Four ceramic heating stones, 30 x 7 x 2.4 mm, need holding in place at x = ±8, y = ±16. A 0.61 mm forked electrode lies on each face: prongs 7 wide over the stones to y = ±31, 4 mm necks at x = ±6.5, a 17 x 5 crossbar at y = -39 with a 3.2 hole, and a 4 mm tab to y = -48, at x = 4 on one face and -4 on the other. Welding tongs must reach the tabs' last 5 mm from both sides. Insulating sleeves with a 9.5 x 3.62 bore slide over each column from the far end and must stop at y = -35. The pack sits in an earthed pocket 26 wide, from y = -52.2 to 35.2, its near corners 2.5 in radius, with 6 mm posts at (0, ±15). It is clamped with 380 N, which only stones and electrodes may carry. It sees 170 °C steadily and 190 at worst. 2,000 a year.

At 170 °C, touching live metal, I choose PPS-GF40. The shape has windows, recesses and pegs on both faces, which suits an injection mould parted at mid-thickness with no undercuts.

The stack is 3.62 mm thick and the frame 3.3, so each electrode stands 0.16 proud and the clamp never bears on plastic. Windows leave 0.2 round each stone. Recesses 0.6 deep take the electrodes with the same play, and a 3 mm peg through the crossbar holes fixes them lengthwise.

Two legs, 9.4 wide, fit the sleeves and pass either side of the posts. Their ends are chamfered by 1 mm to lead the sleeves on. The 25.4 mm head that joins them stops the sleeves' inner edges at y = -35, between the legs. It runs to y = -52, so the frame sits 0.2 from each end of the pocket. A notch 17 wide and 9 deep leaves the tabs bare for the tongs.

The model, in build123d:

```python
"""Locating frame. It places stones, electrodes and sleeves in the pocket. It is thinner than the stack, and so bears no contact force."""

from build123d import *

STONE_W = 7
STONE_L = 30
STONE_PITCH = 16
STONE_STEP = 32
TRACK = 4
CROSSBAR = 5
TAB_L = 5
ELECTRODE_R = 0.5
LEAD_X = 4
FRAME_T, RECESS, PRONG_W, MARGIN, NOSE, PEG_D, PEG_L, PLAY = 3.3, 0.6, 9.4, 1.5, 1, 3, 5, 0.2
CREEPAGE = 4
LIVE_L = STONE_STEP + STONE_L
CROSSBAR_L = STONE_PITCH - STONE_W + 2 * TRACK
SLEEVE_END = LIVE_L / 2 + CREEPAGE
CROSSBAR_Y = -SLEEVE_END - MARGIN - CROSSBAR / 2
TAB_END = CROSSBAR_Y - CROSSBAR / 2 - MARGIN - TAB_L
FRAME_END = TAB_END - CREEPAGE
POCKET_R = 2.5


def fork():
    """An electrode's outline: two prongs, their necks, a crossbar and a tab."""
    with BuildSketch() as outline:
        with GridLocations(STONE_PITCH, 0, 2, 1):
            Rectangle(STONE_W, LIVE_L)
        with GridLocations(CROSSBAR_L - TRACK, 0, 2, 1):
            Rectangle(TRACK, -CROSSBAR_Y, align=(Align.CENTER, Align.MAX))
        with Locations((0, CROSSBAR_Y)):
            Rectangle(CROSSBAR_L, CROSSBAR)
        with Locations((LEAD_X, (CROSSBAR_Y + TAB_END) / 2)):
            Rectangle(TRACK, CROSSBAR_Y - TAB_END)
        fillet(outline.vertices(), ELECTRODE_R)
    return outline.sketch


with BuildPart() as frame:
    with BuildSketch() as outline:
        with Locations((0, (SLEEVE_END + FRAME_END) / 2)):
            Rectangle(STONE_PITCH + PRONG_W, SLEEVE_END - FRAME_END)
        fillet(outline.vertices().group_by(Axis.Y)[0], POCKET_R)
        Rectangle(STONE_PITCH - PRONG_W, 2 * SLEEVE_END, mode=Mode.SUBTRACT)
        chamfer(outline.vertices().group_by(Axis.Y)[-1], NOSE)
        with Locations((0, FRAME_END)):  # room for the welding tongs
            RectangleRounded(CROSSBAR_L, 2 * (CREEPAGE + TAB_L), NOSE, mode=Mode.SUBTRACT)
        with GridLocations(STONE_PITCH, STONE_STEP, 2, 2):
            Rectangle(STONE_W + 2 * PLAY, STONE_L + 2 * PLAY, mode=Mode.SUBTRACT)
    extrude(amount=FRAME_T / 2, both=True)
    for turn in (0, 180):
        with BuildSketch(Plane.XY.rotated((0, turn, 0)).offset(FRAME_T / 2)):
            add(fork())
            offset(amount=PLAY)
        extrude(amount=-RECESS, mode=Mode.SUBTRACT)
    with Locations((0, CROSSBAR_Y)):
        Cylinder(PEG_D / 2, PEG_L)

result = frame.part
```
